Solvent vapour leaves a turning flask through this part, which also drives the flask. It runs through a hollow hub and ends inside a fixed seal. Datum: the mouth of the flask's socket, distances away from the flask.

- Flask: 24/29 ground socket, taper 1:10. Flask and charge weigh up to 30 N, centred 104 mm beyond the mouth.
- Clamping sleeve in the hub: grips a 20 mm diameter from 46 to 98 mm. At its far end it has an inner bead 19.1 mm across and 2 mm wide, which must stop the part sliding.
- Nut that closes the sleeve: its bore round the part is 21 mm from 42 to 46 mm.
- Two seal lips for a 20 mm shaft, at 191 and 198 mm. They are pushed on over the part's end.
- The end must lie between 203 and 216 mm, in a 21.1 mm bore.
- A fixed 7 mm feed tube runs through the middle.
- Up to 150 rpm; vacuum pulls it away from the flask with 31 N.
- Meets water, ethanol and acetone; autoclaved at 121 °C. 1,500 a year.

The solvents, the autoclave and the ground joint all point to borosilicate 3.3. The part is tooled from tube slightly over 20 mm on the glass lathe, annealed, then ground.

It is 240 mm long and ends at 211 mm, past the seals and short of the end of the bore. The stem's 4 mm wall leaves a 12 mm bore, so vapour has 75 mm² round the feed tube.

The flask end is a ground 24/29 cone. The stem is ground to 20 mm so that the lips run on a true surface. Its last 4 mm taper to 17.8 mm, so the lips slide on without folding.

A waist 19 mm across is ground where the sleeve's bead lies. It has sloping sides, as a sharp groove would start a crack, and carries the 31 N by shape as well as by grip.

The flask bends the tube most where it leaves the sleeve. A 2 mm wall would leave vapour 163 mm², but would be stressed to 30 × 150 / 464 mm³ = 9.7 MPa, nearly 40% over the 7 MPa or so that I allow in this glass. The stem and flare therefore have a 4 mm wall: 30 × 150 / 684 mm³ = 6.6 MPa. From the flare the wall thins to 2 mm at the cone's wide end, where the flask's lever is shorter: 30 × 104 / 703 mm³ = 4.4 MPa.

The part in CadQuery (millimetres):

```python
"""Vapour tube. z runs toward the flask; the mouth of its socket is at z = 121, and the brief's distances count down from there."""

from math import atan2, radians, tan
import cadquery as cq


def tand(a): return tan(radians(a))


SLEEVE_END = -86
TUBE_D = 20
NUT_END = 79
FLASK_AT = 121
NS24 = (24, 29)
WALL = 2  # of the cone
STEM_WALL = 4  # of the stem and flare, which the flask bends most

HUB_BORE = 11.6
TAPER_IN = 25
TAPER = tand(20)
GRIP_START, WAIST_R = TAPER_IN - (HUB_BORE - 10.8) / TAPER, TUBE_D / 2 - 0.5  # a bead in the sleeve's tip lies in a waist of the vapour tube

NECK_R = 12
BULGE_R = NS24[0] / 2 + 1.4
TIP_R = NS24[0] / 2 - NS24[1] / 20
FLARE_START, FLARE_END = NUT_END - 1, NUT_END + 5
# an even wall along the flare
FLARE_SHIFT = STEM_WALL * tan(atan2(NECK_R - TUBE_D / 2, FLARE_END - FLARE_START) / 2)

TUBE_START = SLEEVE_END - 4
TUBE_STEM = [(TUBE_D / 2 - 1.1, TUBE_START), (TUBE_D / 2, TUBE_START + 4), (TUBE_D / 2, GRIP_START - 1), (WAIST_R, GRIP_START - 0.1), (WAIST_R, GRIP_START + 2.5),
             (TUBE_D / 2, GRIP_START + 5), (TUBE_D / 2, FLARE_START)]  # ground, with a lead-in for the seals' lips

# The cone stands on its wide end, above a bulge.
TUBE_CONE = [
    (NECK_R, FLARE_END),
    (NECK_R, FLASK_AT - 8.5),
    (BULGE_R, FLASK_AT - 5.5),
    (BULGE_R, FLASK_AT - 2.5),
    (NS24[0] / 2, FLASK_AT),
    (TIP_R, FLASK_AT + NS24[1]),
]

TUBE_BORE = [
    (TUBE_D / 2 - STEM_WALL, TUBE_START),
    (TUBE_D / 2 - STEM_WALL, FLARE_START + FLARE_SHIFT),
    (NECK_R - STEM_WALL, FLARE_END + FLARE_SHIFT),  # from here the wall thins toward the cone
    (NS24[0] / 2 - WALL, FLASK_AT),
    (TIP_R - WALL, FLASK_AT + NS24[1]),
]

vessel = (
    cq.Workplane("XZ")
    .polyline(TUBE_STEM + TUBE_CONE + TUBE_BORE[::-1])
    .close()
    .revolve(360, (0, 0), (0, 1))
)

# the bulge below the cone
vessel = (
    vessel.edges("%CIRCLE")
    .filter(lambda e: FLASK_AT - 9 < e.Center().z < FLASK_AT - 2)
    .fillet(2)
)

# the flare, outside and inside
vessel = (
    vessel.edges("%CIRCLE")
    .filter(lambda e: abs(e.Center().z - FLARE_END) < 0.1 and e.radius() > NECK_R - 1)
    .fillet(3)
)
vessel = (
    vessel.edges("%CIRCLE")
    .filter(lambda e: abs(e.Center().z - FLARE_END - FLARE_SHIFT) < 0.1 and e.radius() < NECK_R - 1)
    .fillet(1)
)

result = vessel
```
